We need the button that a child pushes to switch the toy robot on and off; one per robot, 100,000 a year. It works a bought slide switch behind the torso's flank.

Measure outward from the switch's face. The switch lever is 3 × 3 mm, stands 4.7 high and travels 2.2. The flank's wall lies from 1.6 to 4.2 and has a slot 5.6 wide and 9.8 long, centred on the travel. Behind the wall there is a recess of 7.9 × 10.0 round the slot. The button must not fall out through the slot, and the switch's own stops should end the travel. Keep it under 7.2, level with the raised block nearby, so that knocks don't work it. Fingers only, indoors.

The button has to follow the lever, stay behind the wall and give a fingertip some hold. I mould it in ABS in a plain two-plate mould; everything draws along one axis.

A flange 7 mm wide and 1.2 thick sits in the 1.6 gap behind the wall. It overlaps the 5.6 slot by 0.7 on each side, so the button can't come out. The body is 5.2 wide, which leaves 0.2 a side. It is 7.0 long: with 2.2 of travel it sweeps 9.2 of the 9.8 slot, so the switch stops first.

A square pocket, 3.1 wide and 4.5 deep, takes the lever with 0.05 of play a side. It is straight, without draft, so its short core must be polished along the draw. The pocket leaves 1.5 mm of plastic over the lever. The top stands about 2 mm proud of the flank, and four cross ribs 0.4 high give grip.

The model, in CadQuery:

```python
"""Switch slider. Z = 0 is the flange's inner face, 0.2 outward from the switch's face; Y runs along the travel."""

import cadquery as cq

RIB_DRAFT = 0.6
LATCH_OUT = 35
SLOT_WIDE = 5.6
SLOT_LONG = 9.8
SWITCH_TRAVEL = 2.2
SWITCH_FACE = 27.8
LEVER = 3
LEVER_HIGH = 4.5
SLIDER_FLANGE = 7


def make_switch_slider():
    wide, long, top = SLOT_WIDE - 0.4, SLOT_LONG - SWITCH_TRAVEL - 0.6, LATCH_OUT - SWITCH_FACE - 1.2
    flange = cq.Workplane("XY").rect(SLIDER_FLANGE, long).extrude(1.2)  # flange behind the slot
    body = (
        cq.Workplane("XY", origin=(0, 0, 1.2))
        .placeSketch(cq.Sketch().rect(wide, long).vertices().fillet(0.5))
        .extrude(top - 1.2, taper=RIB_DRAFT)
        .faces(">Z")
        .edges()
        .fillet(0.3)
    )
    ribs = (
        cq.Workplane("XY", origin=(0, 0, top))
        .pushPoints([(0, y) for y in (-2.25, -0.75, 0.75, 2.25)])
        .rect(wide - 0.9, 0.9)
        .extrude(0.4, taper=20)
    )
    pocket = cq.Workplane("XY").rect(LEVER + 0.1, LEVER + 0.1).extrude(LEVER_HIGH)
    return flange.union(body).union(ribs).cut(pocket)


result = make_switch_slider()
```
